Twelve stator coils have to be joined into three phases of four in series, with a common star point, and connected to three supply cores. This part does it at the rear of the winding.
- Datum: the motor's axis, with angles from the middle of the first tooth.
- Coil ends: 0.7 mm bare wire, upright, two per tooth and repeated every 30°: at radius 16.55, -6.3°, and at radius 16.60, 10.8°. They stand 1.3 mm above the surface that the part rests on. Each may stand anywhere in a zone 0.42 mm across, centred on its place.
- Supply cores: 18 AWG, arriving at radius 12.4 and 45°, 75° and 105°, above the gaps between teeth.
- It sits in a bore of 36.6 mm. The finished rotor, 20.5 mm across, is pushed through its middle.
- A press must be able to find its angle when the stator goes into the housing.
- 5.7 A steady, 18 A for 3 s, near 115 °C. 20,000 a year.

Twenty-four wire ends joined by hand would be slow and easy to mix up. An etched multilayer FR4 board makes every link the same way each time and needs no tool of its own shape.

The ring is 35.5 mm outside and 21.2 mm inside, so the rotor passes with 0.35 mm a side. At 1 mm thick it leaves 0.3 mm of each coil end standing proud for the solder. The coil holes are 1.3 mm: 0.7 for the wire, 0.42 for its scatter and 0.18 for the board's own drilling and plating. A closer hole of 0.95 mm would put only 0.125 mm round a centred wire. An end may stand 0.21 mm off its place, 0.085 mm more than that hole allows, so the ring could jam on the coil ends. The 0.3 mm that 1.3 mm leaves round a centred wire still draws solder, and 0.5 mm of board stays between the holes and the rim. The three supply holes are 1.6 mm and lie well inside the coil ends, where the cores have room to come down.

A round notch of 1.6 mm in the rim, at 243°, gives the press its angle. It stands clear of every hole.

The model, in FreeCAD:

```python
"""Connection ring."""

import FreeCAD as App
import Part
from FreeCAD import Vector
from math import cos, radians, sin

TEETH = 12
HALF_PITCH = 180 / TEETH
TOOTH_W = 2.6
LINER_T = 0.125
WIRE_LAY = 0.76
LAYER_STEP = WIRE_LAY * cos(radians(30))
START_LAYER, END_LAYER = 0, 2  # winding layers in which a coil starts and ends
LEAD_XS = (16.45, 16.3)  # a coil's start and end step out into grooves of the rear wall
RING_T, RING_D, RING_BORE = 1, 35.5, 21.2  # connection ring
COIL_HOLE_D = 1.3  # close enough round the bare wire to draw the solder through, with room for the scatter of the coil ends and the board's own drilling
PHASE_HOLE_D, PHASE_PAD_R = 1.6, 12.4
PHASE_ANGLES = (45, 75, 105)  # pads for U, V and W, from the first tooth: over slots, where the end turns fall away
RING_KEY_ANGLE, RING_KEY_D = 243, 1.6  # a notch by which the press turns the pads to the housing's slot

Z_AXIS = Vector(0, 0, 1)


def polar(r, angle):
    return Vector(r * cos(radians(angle)), r * sin(radians(angle)), 0)


def coil_ends(tooth):
    """Where the start and the end of a tooth's coil pass through the connection ring."""
    side = TOOTH_W / 2 + LINER_T + WIRE_LAY / 2
    start = Vector(LEAD_XS[0], -(side + START_LAYER * LAYER_STEP), 0)
    end = Vector(LEAD_XS[1], side + END_LAYER * LAYER_STEP, 0)
    turn = App.Rotation(Z_AXIS, 2 * HALF_PITCH * tooth)
    return [turn.multVec(start), turn.multVec(end)]


PHASE_PADS = [polar(PHASE_PAD_R, angle) for angle in PHASE_ANGLES]

# The notch is cut on +x, over the disc's seam, then turned to its angle
ring = Part.makeCylinder(RING_D / 2, RING_T)
ring = ring.cut(Part.makeCylinder(RING_BORE / 2, RING_T))
ring = ring.cut(Part.makeCylinder(RING_KEY_D / 2, RING_T, Vector(RING_D / 2, 0, 0)))
ring.rotate(Vector(0, 0, 0), Z_AXIS, RING_KEY_ANGLE)

holes = [Part.makeCylinder(COIL_HOLE_D / 2, RING_T, end) for tooth in range(TEETH) for end in coil_ends(tooth)]
holes += [Part.makeCylinder(PHASE_HOLE_D / 2, RING_T, pad) for pad in PHASE_PADS]

result = ring.cut(holes)
Part.show(result)
```
